To reset a robot's turning axis, a fitter drops an 8 mm gauge pin through a reamed hole in the turret's tail. Something fixed to the base has to receive that pin.

- Mounting: a level machined pad on the base. On its centre, 365 mm from the turning axis, an 8 mm dowel stands 10 mm high. Two M8 threads lie 44 mm either side of it, along the radius.
- The tail's hole passes exactly over the dowel. The tail's underside is 128 mm above the pad and must pass freely. So must the turret's side wall, whose lower edge sweeps over the same spot 123 mm above the pad.
- A hanging stop sweeps round inside a radius of 290 mm, from 38 mm above the pad upwards.
- The pin's position must repeat whenever the piece is taken off and refitted.
- Load: only the push of a hand on the pin.
- Dusty, damp air.
- Needed: 400 a year.

The pin's hole has to stand straight above the dowel, so one centre line carries both. I ream an 8 mm hole, 12 mm deep, in the foot and another in the tip, in line. The dowel fixes the position and the two M8 screws only clamp.

The block is 118 mm high, which leaves 10 mm under the passing tail and 5 mm under the turret's side wall. Its foot is 112 mm wide and 30 mm high, enough to hold the screws 44 mm from the centre. Above the foot it narrows to 60 mm and then tapers to 20 mm at the tip, so the screw heads stay free for a key. Its inner end lies at a radius of 309 mm, outside the hanging stop's path.

S235 plate, 25 mm thick, is laser-cut to this outline, with 2 mm left on under the foot. So thick a cut edge can be 0.3 mm out of square, which would throw the tip 0.3 × 118 / 25 = 1.4 mm aside. The foot is therefore milled square to the plate's faces, and all holes are drilled on edge, square to the foot. The thickness leaves 8.5 mm of steel either side of the reamed holes. Hand force asks for nothing stronger. Powder coating keeps off rust. The reamed holes and the foot's underside are masked, because the coat would shut out pin and dowel and spoil the seat. They are greased instead, and a flat plastic plug keeps dust out of the upper hole between resets.

The part in OpenSCAD (millimetres):

```openscad
// Zero block, drawn lying on its side: X along the radius from the dowel, Y up from the pad, Z through the plate.

$fn = 96;
eps = 0.01;

CLEARANCE_8 = 9;

ZERO_BLOCK_THICKNESS = 25;
ZERO_BLOCK_HALF = [[56, 0], [56, 30], [30, 30], [10, 118]];
ZERO_BLOCK_SCREWS = [-44, 44];

ZERO_PIN = 8;
ZERO_DEPTH = 12;

module drilled(d, depth) {
    translate([0, 0, -depth - eps])
        cylinder(d = d, h = depth + 2 * eps);
}

// A blind hole that ends in the drill's point.
module pointed(d, depth) {
    rotate_extrude()
        polygon([[0, -depth - 0.3 * d], [d / 2, -depth], [d / 2, eps], [0, eps]]);
}

ZERO_BLOCK_PINS = [[0, 90], [ZERO_BLOCK_HALF[3][1], -90]];  // y, tilt

// a dowel in its foot stands in line with the gauge pin's hole in its tip
module block() {
    half = ZERO_BLOCK_HALF;
    difference() {
        linear_extrude(ZERO_BLOCK_THICKNESS)
            polygon(concat(half, [for (i = [len(half) - 1 : -1 : 0]) [-half[i][0], half[i][1]]]));

        for (x = ZERO_BLOCK_SCREWS)
            translate([x, half[1][1], ZERO_BLOCK_THICKNESS / 2])
                rotate([-90, 0, 0])
                    drilled(CLEARANCE_8, half[1][1]);

        for (p = ZERO_BLOCK_PINS)
            translate([0, p[0], ZERO_BLOCK_THICKNESS / 2])
                rotate([p[1], 0, 0])
                    pointed(ZERO_PIN, ZERO_DEPTH);
    }
}

block();
```
